600 times a year we need the rear half of a small robot joint's motor enclosure. Its datum is the joint housing's rear face, which has a 49 mm bore, 5.3 mm deep, and four M2.5 threads on a 54 mm circle, at 45° and every 90°. The stator, 45 mm across and 8 mm long, lies from 4.8 mm ahead of that face to 3.2 mm behind it, with windings 3 mm longer at the rear, 33 mm across inside and 41.6 mm outside. The motor shaft's rear bearing, 27 mm across and 4 mm wide, ends 10.2 mm behind the datum. A 46 mm ring brake bolts on there, clamping the bearing, with three M2.5 screws on a 40 mm circle at 30°, 150° and 270°. The stator's leads leave toward the rear at 120°, with a plug 14 mm wide already on them. The assembled joint passes a 61 mm bore. Peak motor torque is 0.5 N m, and the case should carry the heat away.

Stator, bearing and brake must all share the shaft's axis, so their seats are turned in one piece of 6061-T6, which also conducts the motor's heat to the housing.

A spigot of 48.98 mm centres the case in the housing, and a 2 mm flange, 58.6 mm across, takes the four screws and still passes the 61 mm bore. The stator is bonded into a 45.04 mm bore, against a ledge 1.2 mm wide. Behind it, a channel in the floor keeps 0.5 mm clear of the windings.

The floor is 3.5 mm thick and threaded for the brake's screws. The bearing's seat ends flush with the floor's rear face, for the brake's flat front to clamp the outer ring against a lip. A 4 mm bearing may be up to 0.12 mm narrower, and the seat alone would leave it that much play. So the seat's depth is held to 4.00 to 4.02 mm, and a shim ring of 25 x 27 mm is fitted between lip and bearing: the thinnest of 0.05, 0.10 and 0.15 mm that makes the outer ring stand proud of the floor. The play to fill is at most 0.14 mm, and the ring then stands proud by 0.05 mm at most. A rim 1 mm high centres the brake.

A notch 15 mm wide, open to the side and the rear, lets the leads out with their plug on. It lies between two brake screws.

The model, in build123d:

```python
"""Motor case 14. The housing's rear face, the brief's datum, is at z = -16.3; +Z points forward, and angles run anticlockwise as seen from the front."""

import math
from typing import NamedTuple
from build123d import *

BAND_PLAY = 0.2
BAND_DEPTH = 1.3
LEAD_IN = 0.4
PILOT_PLAY = 0.03
FIT_PLAY = 0.02
SPIGOT_PLAY = 0.01
SLIDE = 0.005
RADIAL_SCREW_MARGIN = 2.2
PIN_LENGTH = 6
PIN_SUNK = 0.3
CLEARANCE = {2.5: 2.9, 3: 3.4, 4: 4.5, 5: 5.5, 6: 6.6}
EDGE = 0.3


class Module(NamedTuple):
    """One size of joint module. Its origin is the housing's face for the gear, and +Z points to the output."""
    name: str
    skin_r: float  # the links at this joint
    band_width: float
    fit_r: float  # pilot rings of housing and drum
    seam: float  # middle of the band
    rim_angles: tuple  # screws round each pilot ring
    screws: int  # through the gear, and as many through the drum's floor
    screw: float
    gear: int  # catalogue size of the strain wave gear
    spline_r: float
    spline_width: float
    spline_pilot_r: float
    cord: float  # of the gear's O-rings
    gear_bolt_r: float  # the crossed rollers run on this circle too
    gear_bolt_length: float
    cup_r: float
    cup_length: float
    boss_r: float
    boss_width: float
    cup_screws: int
    cup_screw: float
    cup_screw_length: float
    cup_bolt_r: float
    cup_pin_r: float
    bearing_r: float  # crossed roller bearing: outside, depth of its tracks, width of its flanges, and the tilting moment that it allows in N m
    track: float
    flange: float
    moment: float
    drum_floor: float
    drum_wall: float
    floor_screw_length: float
    housing_back: float
    case_r: float
    stator_r: float
    stack: float
    end_turns: float
    rotor_r: float
    rotor_seat_r: float
    brake_r: float
    brake_width: float
    brake_torque: float
    motor: tuple  # rated and peak N m, and amperes rms at the peak
    torque: tuple  # rated and peak N m at the output: the motor's, through 70% of the ratio, within what the gear allows

    @property
    def collar_r(self): return self.skin_r - BAND_DEPTH
    @property
    def groove(self): return self.band_width / 2 + BAND_PLAY
    @property
    def screw_at(self): return self.screw + RADIAL_SCREW_MARGIN
    @property
    def pin_depth(self): return PIN_LENGTH + PIN_SUNK + 0.2 - (self.collar_r - self.fit_r)
    @property
    def gear_bolt_seat(self): return self.spline_width + 1.4 * self.screw - self.gear_bolt_length
    @property
    def case_bolt_r(self): return self.case_r + 2.5
    @property
    def case_flange_r(self): return self.case_r + 4.8
    @property
    def channel_r(self): return self.stator_r - END_TURN_INSET
    @property
    def wall_back(self): return STACK_FRONT + self.end_turns + AIR
    @property
    def stack_back(self): return STACK_FRONT - self.stack
    @property
    def case_floor(self): return self.stack_back - self.end_turns - AIR
    @property
    def case_back(self): return self.case_floor - CASE_FLOOR
    @property
    def case_hub(self): return self.case_back + BALL_BEARING_WIDTH + BEARING_LIP
    @property
    def notch_r(self): return self.channel_r - NOTCH_REACH
    @property
    def notch_end(self): return self.stack_back - AIR
    @property
    def brake_bolt_r(self): return self.brake_r - BRAKE_BOLT_INSET
    @property
    def disc_r(self): return self.brake_bolt_r - BRAKE_BOLT_INSET
    @property
    def brake_back(self): return self.case_back - self.brake_width
    @property
    def tail(self): return self.brake_back - AIR
    @property
    def ring_face(self): return self.brake_back - RING_FACE
    @property
    def reader_front(self): return self.brake_back - READER_PILLAR
    @property
    def board_front(self): return self.reader_front - READER_THICKNESS - READER_SPACER
    @property
    def ceiling(self): return self.cup_length - CUP_PILOT_DEPTH
    @property
    def race(self): return (self.spline_width + self.ceiling) / 2
    @property
    def floor_top(self): return self.ceiling + self.drum_floor
    @property
    def cup_pin_depth(self): return PIN_LENGTH - self.boss_width + AIR
    @property
    def drum_boss_r(self): return self.boss_r + 1
    @property
    def drum_face(self): return self.cup_length - self.boss_width + self.cup_screw_length + 0.4


SMALL = Module("14", skin_r=35.5, band_width=16, fit_r=31.5, seam=-1.5, rim_angles=(30, 90, 150, 210, 270, 330),
               screws=8, screw=2.5, gear=14, spline_r=25, spline_width=6, spline_pilot_r=19, cord=0.6, gear_bolt_r=22, gear_bolt_length=12,
               cup_r=17.8, cup_length=23.5, boss_r=12, boss_width=2.4, cup_screws=6, cup_screw=4, cup_screw_length=8, cup_bolt_r=8.5, cup_pin_r=9.25,
               bearing_r=25.5, track=1.5, flange=5.2, moment=50, drum_floor=3, drum_wall=1.5, floor_screw_length=6,
               housing_back=-16.3, case_r=24.5, stator_r=22.5, stack=8, end_turns=3, rotor_r=14.5, rotor_seat_r=11.5,
               brake_r=23, brake_width=8, brake_torque=0.2, motor=(0.16, 0.5, 5), torque=(10, 35))
AIR = 0.5  # between neighbours that must not touch
CUP_PILOT_DEPTH = 1.6
STACK_FRONT = -11.5
END_TURN_INSET = 1.2
CASE_FLOOR = 3.5
CASE_FLANGE = 2
CASE_ANGLES = (45, 135, 225, 315)
BALL_BEARING_D = 27
BALL_BEARING_WIDTH = 4  # its seat is as deep, held to 4.00 to 4.02; a shim ring at the lip makes up for a narrower bearing
BEARING_HUB_R = 15.5
BEARING_LIP = 1
LIP_R = 12.5
FRONT_BEARING = STACK_FRONT + AIR  # its rear face
REAR_SCREW = 2.5
BRAKE_ANGLES = (30, 150, 270)
BRAKE_PILOT = 1
BRAKE_BOLT_INSET = 3
READER_PILLAR = 5
RING_FACE = 3.5
READER_THICKNESS = 1
READER_SPACER = 3
LEAD_ANGLE, NOTCH_WIDTH, NOTCH_REACH, NOTCH_CORNER = 120, 15, 4, 2.5  # the stator's plug passes the notch in the motor case


def polar(r, angle, z=0):
    return Vector(r * math.cos(math.radians(angle)), r * math.sin(math.radians(angle)), z)


def chamfered(corners):
    """The points of an outline whose corners are (r, z) or (r, z, chamfer)."""
    points = []
    for k, (r, z, *size) in enumerate(corners):
        if not any(size):
            points.append((r, z))
            continue
        for other in (corners[k - 1], corners[(k + 1) % len(corners)]):
            share = size[0] / math.dist((r, z), other[:2])
            points.append((r + (other[0] - r) * share, z + (other[1] - z) * share))
    return points


def half_section(corners):
    """A face in the XZ plane, to revolve about Z."""
    return Face(Wire.make_polygon([(r, 0, z) for r, z in chamfered(corners)]))


def ring(inner, outer, z0, z1):
    return half_section([(inner, z0), (outer, z0), (outer, z1), (inner, z1)])


def on_face(r, angles, z, up=1):
    """Places on a circle, their Z axes pointing out of a face that looks up (1) or down (-1)."""
    return [Pos(polar(r, a, z)) * Rot(0 if up > 0 else 180, 0, 0) for a in angles]


def motor_case_section(m):
    """From the mouth through the bores to the brake's pilot, and forward along the outside."""
    mouth, bore, seat, spigot = FRONT_BEARING - 0.3, m.stator_r + FIT_PLAY, BALL_BEARING_D / 2 + SLIDE, m.case_r - SPIGOT_PLAY
    lip, flange, pilot, rim = m.case_back + BALL_BEARING_WIDTH, m.housing_back - CASE_FLANGE, m.brake_r + PILOT_PLAY, m.case_back - BRAKE_PILOT
    return [(bore, mouth, LEAD_IN), (bore, m.stack_back), (m.channel_r, m.stack_back), (m.channel_r, m.case_hub), (LIP_R, m.case_hub), (LIP_R, lip),
            (seat, lip), (seat, m.case_back, EDGE), (pilot, m.case_back), (pilot, rim, EDGE), (m.case_r, rim, EDGE), (m.case_r, flange), (m.case_flange_r, flange, EDGE),
            (m.case_flange_r, m.housing_back), (spigot, m.housing_back), (spigot, mouth, EDGE)]


m = SMALL

with BuildPart() as part:
    revolve(half_section(motor_case_section(m)), Axis.Z)
    # channel for the stator's end turns
    revolve(ring(BEARING_HUB_R, m.channel_r, m.case_floor, m.case_hub), Axis.Z, mode=Mode.SUBTRACT)
    with Locations(*on_face(m.case_bolt_r, CASE_ANGLES, m.housing_back)):
        Hole(CLEARANCE[REAR_SCREW] / 2)
    with Locations(*on_face(m.brake_bolt_r, BRAKE_ANGLES, m.case_floor)):
        Hole(REAR_SCREW / 2, CASE_FLOOR)
    # notch for the stator's leads, open to the rear and to the side
    with BuildSketch(Plane.XY.offset(m.notch_end)):
        with Locations(Rot(0, 0, LEAD_ANGLE) * Pos(m.notch_r, 0)):
            RectangleRounded(m.case_r, NOTCH_WIDTH, NOTCH_CORNER, align=(Align.MIN, Align.CENTER))
    extrude(amount=m.case_back - BRAKE_PILOT - m.notch_end, mode=Mode.SUBTRACT)

result = part.part
```
